Design the body of a car's front left wheel carrier, 200,000 a year. Coordinates: rearward, up, outboard, from axle line and wheel face.

- Hub unit: spigot 83.94, face at −49, M12 x 50 bolts from inboard at (±42, −31), (±32, 47), threaded 14 deep in its ears.
- Strut: 50 tube through (5, 112, −185), top 7° inboard; M12 pinch bolt.
- Tie rod: 1:8 taper from below, 16 wide at (137, −30, −128), 18 long; top leans 11.5° inboard; 3 kN.
- Ball stud: ball at (−12, −110.5, −73.5), 7 kN; top leans 11.5° inboard, 8° forward. 1:8 taper, 18 wide, starts 24 above the ball; nut seat at 46, stud end at 62, nut 13.8 high.
- Brake: pads at y ±64, 14 kN on the lower; M10 pins at (−114, ±77). Disc 280, inboard face −43; pad needs 20 behind it.
- Shield: M6 at (75, 19, −59), (−6, 88, −56.5), (−44, −70, −56.5).
- Sensor: 10 mm, from the front, at z −74; its M6 screw 14 above.

Road salt.

So many directions meet here that a casting is the natural piece. Ductile iron takes the 14 kN pad load on horns cast in one with the body, without a bolted carrier. It is sand cast with 2° draft, parted at z −68 round the hub, from where the parting steps inboard along the middles of the steering arm, neck and strut sleeve. The upper shield tab overhangs the neck, so a small sand core forms the gap between them. The casting is then machined and painted, with the hub bore, tapers, threads and clamped faces kept bare.

The horns follow the disc's edge about 3.5 mm outside it, and the lower one is fuller because it takes forward braking. The pad pocket ends at −65, 22 mm behind the disc.

The hub bore is 84 mm with a lead-in, and the bolt seats lie 32 mm behind the hub face. The strut sleeve is about 70 mm deep, with a 5 mm slit between lugs 53 mm across.

The nut must lift 16 mm to clear the stud's end, and is 13.8 mm high, so its pocket is 32 mm high and open inboard. The boss is buttressed on both sides of that pocket, since the ball's 7 kN has to pass round it. The lowest shield hole is blind, to keep out of the same path.

The model, in build123d:

```python
"""Knuckle."""

from functools import cache
from math import hypot, radians, tan
from build123d import *

RIB_R = 32
SPIGOT_R = 42
MOUNT = -49
EAR_R = 11.5
LEAD_IN = 0.8
HUB_BOLTS = [(42, -31), (32, 47), (-32, 47), (-42, -31)]
BOLT_SEAT = -81
BOLT_HOLE = 13
BOLT_SINK = 13.8
SPOT_D = 19
PARTING, DRAFT, STOCK = -68, 2, 2
ARM_TOP, ARM_BACK = -52, -83
RAIL_Y, RAIL_X, RAIL_FOOT = 64, -139, -65  # rails for the brake pads, with room for a new one of 20
PAD_END = [(RAIL_X - 16, RAIL_Y), (-118, RAIL_Y, 11), (-104, 53, 11), (-75, 43, 20)]  # room for the inner pad
PAD_ROOM = PAD_END + [(x, -y, *radius) for x, y, *radius in PAD_END[::-1]]
HORN_TIP, HORN_BACK, HORN_ANGLE, HORN_R = 9, -86, 143.5, 144  # clears a 280 x 22 disc, 50 high
HORN_SECTION = [(HORN_R - 1.5, PARTING, 50), (HORN_R + 1.5, HORN_TIP, 4), (155, HORN_TIP, 4.5), (157, -14, 20), (160, -25, 20),
                (161, PARTING, 50), (160, HORN_BACK, 12), (HORN_R - 0.5, HORN_BACK, 4)]
UPPER_FLANK = [(-24, HORN_TIP + 2), (-17, -22, 35), (6, -45, 8)]
LOWER_FLANK = [(-22, HORN_TIP + 2), (-11, -12, 35), (6, -36, 15)]  # fuller, since it takes the pads in forward braking
HORN_HEEL = [(6.7, PARTING, 12), (-4, -88), (-60, -88), (-60, HORN_TIP + 2)]
FRAME = [(56, -43.5, 13), (53, 12, 60), (45, 67, 17), (-50, 67, 30),  # round the hub
         (-78, 92, 40), (-120, 92, 7), (-138, 65, 7), (-84, 63, 40), (-60, 26, 20), (-60, -6, 20),  # upper brake arm
         (-76, -20, 20), (-112, -51, 25), (-139, -62, 7), (-118, -96, 7), (-66, -73, 50), (-44, -45, 12), (0, -55, 60)]  # lower brake arm
CALIPER_PINS, PIN_THREAD, PIN_FACE, PIN_DEPTH = [(-114, 77), (-114, -77)], 10, -81, 18  # M10 guide pins
WEB_TOP, WEB_BACK, TABS_TOP, TABS_BACK = -58.5, -78, -61, -72
WEB = [(-88, -74, 2), (-50, -72, 22), (-37, -95, 6), (4, -95, 8), (22, -64, 30), (42, -36, 4), (-50, -20, 4)]  # from brake arm to ball boss
TABS = [(44, 4, 4), (86, 8, 9), (86, 30, 9), (30, 32, 6), (6, 99, 9), (-17, 99, 9), (-20, 40, 4)]  # carry the shield
SENSOR_Z, SENSOR_D, SENSOR_FACE, SENSOR_SCREW_Y = -74, 10, -58, 14  # plug-in speed sensor
STEERING_ARM = [(44, -21, -70, 12, 10), (60, -21, -76, 11.5, 15), (76, -21, -84, 11, 18), (92, -21, -96, 10.5, 19), (108, -21, -109, 10, 19),
                (124, -21, -120, 10, 19), (140, -21, -125, 10, 14)]
NECK = [(38, 0, -68, 36, 10), (58, 0, -75, 30, 16), (76, 1, -93, 23, 26), (92, 2, -114, 19, 28), (110, 4, -142, 25, 26), (130, 5, -162, 23, 20),
        (148, 5, -172, 15, 15), (166, 5, -177, 12, 11)]
EYE, EYE_R, EYE_W = (139, -21, -125), 19, 24
INCLINE, STRUT_INCLINE, BALL_LEAN = 11.5, 7, -8
EYE_T, EYE_D, EYE_SPOT, EYE_FLARE, TAPER = 18, 16, 30, 7.5, 1 / 8  # tie rod taper; its spot faces flare, clear of boot and flange nut
STRUT_D, BORE_END, SLEEVE_R, SLEEVE_H, SLIT = 50, -8, 33, 66, 5  # for a 50 mm strut tube, which has its own stop
STRUT_LEAD = 1.5
LUG_AT, LUG_OUT, LUG_R, LUG_W, LUG_FLOOR, PINCH_D = 24, 32.5, 12, 53, 18.5, 12.5  # for an M12 pinch bolt with a 26 mm flange
BALL_BOSS = [(PARTING, -41, -67, 15, -91, 40), (-82, -44, -63, 12, -90.5, 38), (-91, -52, -55, 6, -90, 31), (-98, -60, -44, -3, -89.5, 20)]
BALL_BOSS_X = -17
NOSE, LOCK_STOP = (128, -24, -127), (131, -19, -120)  # the two lugs beside the eye
BALL_SPOT = 70
NUT_ROOM_DEPTH, NUT_ROOM_BLEND, NUT_ROOM_TURN = 15, 2, 17  # the nut's pocket opens inboard and a little rearward
SLEEVE_FOOT = Pos(0, 0, -3) * Rot(STRUT_INCLINE + DRAFT, 0, 0)
EYE_AT = Pos(137, -30, -128) * Rot(-90 - INCLINE, 0, 0)
STRUT_AT = Pos(5, 112, -185) * Rot(-90 - STRUT_INCLINE, 0, 0)
JOINT_AT = Pos(-12, -110.5, -73.5) * Rot(-90 - INCLINE, 0, 0) * Rot(0, BALL_LEAN, 0)
NUT_ROOM_AT = JOINT_AT * Rot(0, 0, -NUT_ROOM_TURN)
SHEET = 1
SHELF = -55.5
POCKET = -58
SHIELD_SCREWS = [(75, 19, POCKET), (-6, 88, SHELF), (-44, -70, SHELF)]
SHIELD_THREAD = 6
SHIELD_TAPS = (19.5, 19.5, 13)  # the lowest is blind, and beside the path of the ball joint's load
STUD_R = 9
TAPER_FROM = 24
TAPER_TO = 46
NUT_ROOM = [(x, TAPER_TO + z, 6.5) for x, z in ((-18, 0), (18, 0), (18, 16), (11, 32), (-7, 32), (-18, 14))]


def outline(corners):
    """A face with rounded corners."""
    with BuildLine() as line:
        FilletPolyline(*[c[:2] for c in corners], radius=[c[2] if len(c) > 2 else 0 for c in corners], close=True)
    face = Face(line.wire())
    return face if face.normal_at().Z > 0 else -face


def turned(corners):
    """An outline of (radius, z), revolved."""
    with BuildPart() as part:
        with BuildSketch(Plane.XZ):
            add(outline(corners))
        revolve()
    return part.part


def level(part, z):
    """The edges that lie flat at height z."""
    return [e for e in part.edges() if all(abs((e @ t).Z - z) < 0.01 for t in (0, 0.4, 1))]


def slab(plan, parting, top, bottom, draft, radius):
    """A plan drawn both ways from a parting, with draft and rounded edges."""
    with BuildPart() as part:
        extrude(Pos(0, 0, parting) * plan, top - parting, taper=draft)
        lower = extrude(Pos(0, 0, parting) * plan, parting - bottom, taper=draft, mode=Mode.PRIVATE)
        mirror(lower, Plane.XY.offset(parting))
        fillet(level(part, top) + level(part, bottom), radius)
    return part.part


def limb(rows, plane):
    """A cast arm along the plane's normal; each section leans in both ways from its middle."""
    with BuildPart() as part:
        for along, across, z, w, h in rows:
            half = [(w - 0.06 * h, -h, 0.55 * min(w, h)), (w, 0, h / 2), (w - 0.06 * h, h, 0.55 * min(w, h))]
            with BuildSketch(plane.offset(along)), Locations((across, z)):
                add(outline(half + [(-u, -v, r) for u, v, r in half]))
        loft()
    return part.part


def knob(radius, height, draft, edge):
    """A round cast boss."""
    with BuildPart() as part:
        Cone(radius, radius - height * tan(radians(draft)), height, align=(Align.CENTER, Align.CENTER, Align.MIN))
        fillet(level(part, height), edge)
    return part.part


def blended(first, *features):
    """Joins each (feature, radius) to the first, with a fillet all round."""
    with BuildPart() as part:
        add(first)
        for feature, radius in features:
            add(feature)
            fillet(part.edges(Select.NEW), radius)
    return part.part


def creased(part, edge):
    a, b = (f.normal_at(edge @ 0.5) for f in part.faces() if edge in f.edges())
    return a.get_angle(b) > 10


def ear_plan(body_r, ear_r, blend):
    """A round body with an ear at each hub bolt."""
    with BuildSketch() as plan:
        Circle(body_r)
        with Locations(*HUB_BOLTS):
            Circle(ear_r)
        fillet([v for v in plan.vertices() if abs(hypot(v.X, v.Y) - body_r) < 0.01 and abs(v.Y) > 0.01], blend)
    return plan.face()


def horn(flank):
    """A brake horn in the upper place: a blade that follows the disc's rim, with stock on its rail."""
    with BuildPart() as part:
        with BuildSketch(Plane.XZ.rotated((0, 0, HORN_ANGLE - 15))):
            add(outline(HORN_SECTION))
        revolve(revolution_arc=40)
        with BuildSketch(Plane.XZ.rotated((0, 0, HORN_ANGLE - 90))):
            add(outline(flank + HORN_HEEL))
        extrude(amount=200, both=True, mode=Mode.INTERSECT)
        with BuildSketch(Plane.YZ):
            add(outline([(RAIL_Y - 1.5, 12), (RAIL_Y - 3.2, PARTING, 50), (RAIL_Y - 2.4, -100), (120, -100), (120, 12)]))
        extrude(amount=-200, mode=Mode.INTERSECT)
        fillet([e for e in part.edges() if creased(part.part, e)], 2)
        with BuildSketch(Plane.XZ):
            add(outline([(RAIL_X - 1.5, 12), (RAIL_X - 3.5, PARTING), (RAIL_X - 2.5, -100), (-170, -100), (-170, 12)]))
        extrude(amount=-120, mode=Mode.SUBTRACT)
    return part.part


def sleeve():
    """The strut's sleeve with its pinch lug, as cast; its foot is slanted for draft."""
    with BuildPart() as tube:
        add(turned([(0, -12), (SLEEVE_R, -12), (SLEEVE_R - 3, SLEEVE_H + STOCK, 1.5), (0, SLEEVE_H + STOCK)]))
        split(bisect_by=Plane(SLEEVE_FOOT))
        fillet(tube.faces().sort_by(Axis.Z)[0].edges(), 2)
    with BuildPart() as lug:
        with BuildSketch(Plane.YZ):
            add(outline([(0, LUG_AT - 19), (LUG_OUT + LUG_R, LUG_AT - 10.5, 11.5), (LUG_OUT + LUG_R, LUG_AT + 10.5, 11.5), (0, LUG_AT + 19)]))
        extrude(amount=LUG_W, both=True)
        with BuildSketch():
            Trapezoid(LUG_W + 7, 50, 88, align=(Align.CENTER, Align.MIN))
        extrude(amount=SLEEVE_H, mode=Mode.INTERSECT)
    return STRUT_AT * blended(tube.part, (lug.part, 3))


def ball_boss():
    with BuildPart() as part:
        for z, top, front, rear, bottom, w in BALL_BOSS:
            with BuildSketch(Plane.XY.offset(z)):
                add(outline([(BALL_BOSS_X - w / 2, bottom, 6), (BALL_BOSS_X + w / 2, bottom, 6), (rear, top, 6), (front, top, 6)]))
        loft()
        fillet(level(part, BALL_BOSS[-1][0]), 3)
    return part.part


def nut_room():
    """The pocket above the ball stud's boss, open inboard; its lower wall is the nut's seat."""
    with BuildPart() as room:
        with BuildSketch(Plane.XZ.offset(NUT_ROOM_DEPTH)):
            add(outline(NUT_ROOM))
        extrude(amount=-50)
        fillet(room.faces().sort_by(Axis.Y)[0].edges(), NUT_ROOM_BLEND)
    return room.part


@cache
def knuckle_casting():
    eye = turned([(0, -EYE_W / 2 - 1), (EYE_R, -EYE_W / 2, 5), (EYE_R, EYE_W / 2, 5), (0, EYE_W / 2 + 1)])
    nose, stop = Pos(NOSE) * Rot(180, 0, 0) * knob(7, 20, 3, 5), Pos(LOCK_STOP) * knob(9, 22, 3, 6)
    arm = blended(limb(STEERING_ARM, Plane.YZ), (Pos(EYE) * Rot(90, 0, 0) * eye, 5), (nose, 3), (stop, 2))
    neck = blended(limb([(-y, *row) for y, *row in NECK], Plane.XZ), (sleeve(), 7))
    web = slab(outline(WEB), PARTING, WEB_TOP, WEB_BACK, DRAFT, 3)
    tabs = slab(outline(TABS), PARTING, TABS_TOP, TABS_BACK, DRAFT, 2.5)
    frame = slab(outline(FRAME), PARTING, ARM_TOP, ARM_BACK, DRAFT, 4)
    horns = [horn(UPPER_FLANK), mirror(horn(LOWER_FLANK), Plane.XZ, mode=Mode.PRIVATE)]
    with BuildPart() as body:
        add(blended(frame, (arm, 5), (web, 4), (ball_boss(), 4), (neck, 5), (tabs, 1.5), (horns, 8)))
        add([Pos(x, y, PARTING) * knob(8.5, z - PARTING + 0.5, DRAFT, 1) for x, y, z in SHIELD_SCREWS])
        extrude(Pos(0, 0, TABS_TOP) * ear_plan(50, EAR_R + 0.5, 20), MOUNT + STOCK - TABS_TOP, taper=DRAFT)
        add(turned([(0, -40), (SPIGOT_R - STOCK, -40), (SPIGOT_R - STOCK - 1, PARTING), (SPIGOT_R - STOCK, -96), (0, -96)]), mode=Mode.SUBTRACT)
    return body.part


def taper_hole(d, length):
    """The wide end lies on z = 0."""
    return turned([(0, 0), (d / 2, 0), (d / 2 - (length + 1) * TAPER / 2, length + 1), (0, length + 1)])


cut = dict(mode=Mode.SUBTRACT)
with BuildPart() as clamp:
    add(turned([(0, BORE_END), (STRUT_D / 2, BORE_END), (STRUT_D / 2, SLEEVE_H - STRUT_LEAD), (STRUT_D / 2 + STRUT_LEAD, SLEEVE_H),
                (45, SLEEVE_H), (45, SLEEVE_H + 5), (0, SLEEVE_H + 5)]))
    with Locations((0, LUG_OUT, SLEEVE_H / 2)):
        Box(SLIT, 30, SLEEVE_H + 10)
    with Locations((0, LUG_OUT, LUG_AT)):
        Cylinder(PINCH_D / 2, LUG_W + 10, rotation=(0, 90, 0))
    with Locations(*[(side * (LUG_W / 2 + 8), LUG_FLOOR + 15, LUG_AT) for side in (-1, 1)]):
        Box(16, 30, 2 * SLEEVE_H)
with BuildPart() as knuckle:
    add(knuckle_casting())
    # hub face, bore, bolt holes and shield pads
    add(turned([(0, -96), (SPIGOT_R, -96), (SPIGOT_R, MOUNT - LEAD_IN), (SPIGOT_R + LEAD_IN, MOUNT), (75, MOUNT), (75, -40), (0, -40)]), **cut)
    with Locations(*[Pos(x, y, BOLT_SEAT - 30) * Rot(180, 0, 0) for x, y in HUB_BOLTS]):
        CounterBoreHole(BOLT_HOLE / 2, SPOT_D / 2, 30, 70)
    with Locations(*[(x, y, BOLT_SEAT) for x, y in HUB_BOLTS]):
        Cone(BOLT_SINK / 2, 0, 0.3 * BOLT_SINK, align=(Align.CENTER, Align.CENTER, Align.MIN), **cut)
    for (x, y, z), depth in zip(SHIELD_SCREWS, SHIELD_TAPS):
        with Locations((x, y, z - SHEET + 4)):
            CounterBoreHole(SHIELD_THREAD / 2, SPOT_D / 2, 4, 4 + depth)
    # pad rails, guide pin threads and sensor seat
    split(bisect_by=Plane.YZ.offset(RAIL_X))
    extrude(Pos(0, 0, RAIL_FOOT) * outline(PAD_ROOM), HORN_TIP - RAIL_FOOT + 1, **cut)
    with Locations(*[Pos(x, y, PIN_FACE - 10) * Rot(180, 0, 0) for x, y in CALIPER_PINS]):
        CounterBoreHole(PIN_THREAD / 2, SPOT_D / 2, 10, 10 + PIN_DEPTH)
    with BuildSketch(Plane.YZ.offset(SENSOR_FACE)):
        SlotCenterPoint((SENSOR_SCREW_Y / 2, SENSOR_Z), (0, SENSOR_Z), 16)
    extrude(amount=-20, **cut)
    with BuildSketch(Plane.YZ.offset(SENSOR_FACE)):
        for y, d in ((0, SENSOR_D), (SENSOR_SCREW_Y, SHIELD_THREAD)):
            with Locations((y, SENSOR_Z)):
                Circle(d / 2)
    extrude(amount=-SENSOR_FACE - RIB_R, **cut)
    # strut clamp, seats of the ball stud and its nut, and tie rod seat
    add(STRUT_AT * clamp.part, **cut)
    add(NUT_ROOM_AT * nut_room(), **cut)
    with Locations(JOINT_AT * Pos(0, 0, TAPER_FROM)):
        add(taper_hole(2 * STUD_R, TAPER_TO - TAPER_FROM), **cut)
        Cylinder(BALL_SPOT / 2, 15, align=(Align.CENTER, Align.CENTER, Align.MAX), **cut)
    add(EYE_AT * taper_hole(EYE_D, EYE_T), **cut)
    with Locations(EYE_AT * Rot(180, 0, 0), EYE_AT * Pos(0, 0, EYE_T)):
        Cone(EYE_SPOT / 2, EYE_SPOT / 2 + EYE_FLARE, EYE_FLARE, align=(Align.CENTER, Align.CENTER, Align.MIN), **cut)

result = knuckle.part
```
